A cylindrical battery pack, 33 mm across, 147 long and 295 g, lies in a cast trough of an outdoor lamp. It must not rattle, and its length and the casting vary a little. One cushion is wanted for two kinds of place:

- Between the pack's crown and a flat steel strap, 16 wide, that crosses it. The gap at the crown is 3.3 mm. The posts under the strap's ends leave 35 mm free between them.
- Between each flat end of the pack, 29 across, and the trough's end wall, which leans 3 degrees. The gap on the pack's axis is 3.5 mm.

The cushion has to stay on the strap or wall while the pack is put in. It carries the pack's weight, 2.9 N, in any attitude, inside a sealed housing that gets warm in the sun. Each lamp takes four, so 240,000 are needed a year.

Both gaps are close to 3.4 mm, so a single block of soft foam can serve them. At 5 mm thick it is squeezed by 34% under the strap and about 30% on the pack's axis at the ends. That leaves it springy in both directions of tolerance.

At the ends the leaning wall changes the gap by 0.3 either way over the pad's 12 mm, so the squeeze runs from 24 to 37%.

The 12 mm width stays inside the 16 mm strap. The 20 mm length runs across the pack; on the round crown only the middle 15 mm or so touches, which is enough for a few newtons.

A self-adhesive back holds it during assembly. The outline is a plain rectangle with 1 mm corners, cut from sheet on a steel-rule die.

The model, in CadQuery:

```python
"""Battery pad."""

import cadquery as cq

PAD = (12, 20, 5)  # under each strap and at each end of the pack, squeezed by a third

result = (
    cq.Workplane("XY")
    .box(*PAD, centered=(True, True, False))
    .translate((0, 0, -PAD[2]))
    .edges("|Z")
    .fillet(1)
)
```
